- Carries a glue valve beside a robot's tool axis and keeps the valve's heat from the robot.
- Datum: the tool axis; the valve lies toward −y.
- Robot side: four M6 screws on a 50 mm circle at 45°, 135°, 225° and 315°, each through a spacer, 12 mm across, that bears on this part. Each clamps with up to 5 kN.
- Valve side: a flat block, 44 mm wide, from y = −68 to −112. Its M5 threads, 14 mm deep, lie at x = ±12, y = −78 and −102. The screws are M5 × 25 under 1.2 mm washers.
- The block runs at 140 °C; the robot's face should stay near 40 °C, with less than 1 W passing.
- Load: up to 112 N at y = −90, valve and hose pull included.
- 500 a year.

Heat decides the material. Metal would pass far more than 1 W, so I take phenolic laminate, in a grade ordered for 140 °C. At this volume it is milled and drilled from sheet without a mould.

The block's edge is 50 mm from the nearest M6 screws. Through a section 44 × 12 mm, at about 0.3 W/(m K), roughly 0.3 W flows for 100 K.

The plate is 12 mm thick. At the neck, y = −32, the load bends it with 112 × 58 = 6,500 N mm. Divided by 44 × 12² / 6 = 1,056 mm³, that is about 6 MPa. The M5 screws then enter the valve by 25 − 1.2 − 12 = 11.8 mm.

A 78 mm disc surrounds the spacers, and a tongue as wide as the block runs to y = −116. All four corners, two at the neck and two at the tip, have 7 mm radii.

The model, in CadQuery:

```python
"""Adapter plate. Keeps the valve's heat from the flange."""

import cadquery as cq

CLEAR = {2: 2.4, 2.5: 2.9, 3: 3.4, 4: 4.5, 5: 5.5, 6: 6.6, 8: 9}
TOOL_PCD = 50
ADAPTER_T = 12
ADAPTER_R = 39
ADAPTER_W = 44
ADAPTER_L = 116
VALVE_SCREWS = [(x, y) for x in (-12, 12) for y in (-78, -102)]


plate = (
    cq.Workplane("XY")
    .circle(ADAPTER_R)
    .extrude(ADAPTER_T)
    .moveTo(0, -ADAPTER_L / 2)
    .rect(ADAPTER_W, ADAPTER_L)
    .extrude(ADAPTER_T)
    .edges("|Z")
    .filter(lambda e: e.Center().y < -1)
    .fillet(7)
)
plate = (
    plate.faces(">Z")
    .workplane(origin=(0, 0, 0))
    .polarArray(TOOL_PCD / 2, 45, 360, 4)
    .hole(CLEAR[6])
    .pushPoints(VALVE_SCREWS)
    .hole(CLEAR[5])
)

result = plate
```
